Fixed foot of a camera stabiliser's pan motor, held in a post's top. Heights from the motor carrier's underside, on the axis; x right, y forward; mm.
- Carrier: flange Ø33.96; four M2.5 threads at radius 14.5, on the diagonals. A Ø16.2 nut turns below.
- Motor wires descend at x = 14; their plug passes only the middle.
- Board below: Ø41, top at −3.5, M2 screws at y = ±15.5.
- Post: Ø48, top at 3.7, two halves closing along x. Their inner ridge bears on flanks through radius 21.5 (±2.8) and 19.7 (±1.6), about height 0.5. One M2.5 screw enters there from +x, where the ridge has a notch 6.3 wide.
- Rotor: Ø45, from height 9 up. Its latch nose, 5 wide, y −21 to −23.2, drops to 6.2.
- Loads: 9.3 N m tilting (camera's 44 N, 182 up, and about 10 N of arms, motors and stage, 130 up; post level); 0.3 N m turning.
- 20,000 yearly.

The 9.3 N m decides how the post holds this piece. A V-groove round the rim takes it as about 227 N across the 41 mm ring, and the closing halves wedge the joint free of play. At +x a 6 mm block fills the groove and takes the M2.5 screw, so the base can't turn.

It is die-cast in A380, with two slides for the groove. The carrier's recess, Ø34 and 1 mm deep, is bored afterwards, because it centres the motor.

Under the carrier 3 mm of metal remains, with four countersunk holes. The middle hole is 19.5 mm, for nut and plug. From it a 2 mm slit leads the wires to their own hole at x = 14. Pads of 0.5 mm carry the board.

A collar covers the post's end and stops 0.5 mm below the rotor. Behind, it grows into a catch with a slot 5.3 mm wide, which takes 2.3 mm of the latch nose.

The model, in CadQuery:

```python
"""Pan base. z = 0 lies 1 mm above the motor carrier's underside, so the brief's heights are z + 1."""

import math
import cadquery as cq

sin, cos, tan = (lambda a, f=f: f(math.radians(a)) for f in (math.sin, math.cos, math.tan))


def polar(r, angle):
    return r * cos(angle), r * sin(angle)


PAN_LIFT = 6.5                          # the rotor's rim is measured from this height
CLEAR = {2: 2.2, 2.5: 2.7, 3: 3.4, 4: 4.5, 6: 6.6}
SINK = {2: 4.6, 2.5: 5.7, 6: 13.6}      # countersinks for ISO 10642
PAN_BELL_RIM = 1.5
CARRIER_Z = (-1, 14.2)
CARRIER_FLANGE_D = 34
CARRIER_SCREWS = [polar(14.5, a) for a in (45, 135, 225, 315)]
PHASE_HOLE = polar(14, 0)
PHASE_HOLE_D = 5
PHASE_SLIT = 2
SEAT_T, SEAT_HOLE, PAD_H = 4, 19.5, 0.5                            # the plate that a carrier is screwed to
DRIVE_SCREWS, DRIVE_RESTS = [(0, 15.5), (0, -15.5)], [polar(18.6, a) for a in (35, 180, 325)]
COLLAR_TOP, COLLAR_UNDER, BASE_D, BASE_GROOVE, BASE_MID, BASE_KEY_X = 7.5, 3, 43, 1.8, -0.5, 21.2
CRANK_THROW = 2
LATCH_SWING = 90
BOLT_T = 2.2
PAN_BOLT_R = 21
PAN_NOSE_W = 5
POST_D = 48

BOLT_TRAVEL = 2 * CRANK_THROW * sin(LATCH_SWING / 2)
PHASE_SLIT_END = PHASE_HOLE[0] - PHASE_HOLE_D / 2 + 1.3


def base_flank(r, side):
    """The point at this radius on the V-groove's upper (1) or lower (-1) flank."""
    return r, BASE_MID + side * (2.8 - (BASE_D / 2 - r) * 1.2 / BASE_GROOVE)


def base_rim():
    """The V-groove by which the body's shells hold the pan base."""
    r, root = BASE_D / 2, BASE_D / 2 - BASE_GROOVE
    return [(r, -SEAT_T), base_flank(r, -1), base_flank(root, -1), base_flank(root, 1), base_flank(r, 1), (POST_D / 2, COLLAR_UNDER)]


def base_key():
    """Fills the groove at the screw, and keeps the base from turning"""
    return cq.Workplane("YZ", origin=(BASE_KEY_X - 2.2, 0, BASE_MID)).rect(6, 5.6).extrude(2.2, taper=1)


def pan_base_casting():
    rim = POST_D / 2
    base = (
        cq.Workplane("XZ")
        .polyline([(0, -SEAT_T), *base_rim(), (rim - 0.7, COLLAR_TOP - 0.6), (rim - 1.4, COLLAR_TOP),
                   (19.6, COLLAR_TOP), (CARRIER_FLANGE_D / 2 + 0.6, 0), (0, 0)])
        .close()
        .revolve(360, (0, 0, 0), (0, 1, 0))
    )

    # catch of the pan latch
    catch = (
        cq.Workplane("XY", origin=(0, 0, COLLAR_UNDER))
        .moveTo(-6.5, -22)
        .lineTo(-6.5, -26.5)
        .tangentArcPoint((1.5, -1.5))
        .lineTo(5, -28)
        .tangentArcPoint((1.5, 1.5))
        .lineTo(6.5, -22)
        .close()
        .extrude(COLLAR_TOP - COLLAR_UNDER, taper=2)
    )
    y0, y1 = -PAN_BOLT_R - BOLT_T - 0.6, -17.5
    notch = (
        cq.Workplane("XY", origin=(0, (y0 + y1) / 2, COLLAR_TOP))
        .rect(PAN_NOSE_W + 0.3, y1 - y0)
        .extrude(PAN_LIFT + PAN_BELL_RIM - BOLT_TRAVEL - COLLAR_TOP, taper=1)
    )
    base = base.union(catch).cut(notch).union(base_key())

    for d, spots in ((5.6, DRIVE_SCREWS), (3.2, DRIVE_RESTS)):
        for x, y in spots:
            pad = cq.Solid.makeCone(d / 2, d / 2 - PAD_H * tan(35), PAD_H, cq.Vector(x, y, -SEAT_T), cq.Vector(0, 0, -1))
            base = base.union(cq.Workplane(obj=pad))
    return base


# carrier seat
base = (
    pan_base_casting()
    .copyWorkplane(cq.Workplane("XY"))
    .circle(CARRIER_FLANGE_D / 2)
    .cutBlind(CARRIER_Z[0])
    .copyWorkplane(cq.Workplane("XY"))
    .circle(SEAT_HOLE / 2)
    .cutThruAll()
)

# phase slit, from the seat's hole into the phase hole
slit_start = SEAT_HOLE / 2 - 3
phase_slit = (
    cq.Workplane("XY", origin=((slit_start + PHASE_SLIT_END) / 2, 0, -SEAT_T))
    .rect(PHASE_SLIT_END - slit_start, PHASE_SLIT)
    .extrude(SEAT_T, taper=-1.5)
)
base = base.cut(phase_slit)

# carrier screws, countersunk from below
base = (
    base.copyWorkplane(cq.Workplane("YX", origin=(0, 0, -SEAT_T)))
    .pushPoints(CARRIER_SCREWS)
    .cskHole(CLEAR[2.5], SINK[2.5], 90)
)

# phase hole and drive screws; threads stand at their major diameter
base = (
    base.copyWorkplane(cq.Workplane("XY"))
    .pushPoints([PHASE_HOLE])
    .circle(PHASE_HOLE_D / 2)
    .cutThruAll()
    .copyWorkplane(cq.Workplane("XY"))
    .pushPoints(DRIVE_SCREWS)
    .circle(2 / 2)
    .cutThruAll()
)

# screw in the base's key
key_bore = cq.Workplane("YZ", origin=(BASE_KEY_X, 0, BASE_MID)).circle(2.5 / 2).extrude(-4.5)

result = base.cut(key_bore)
```
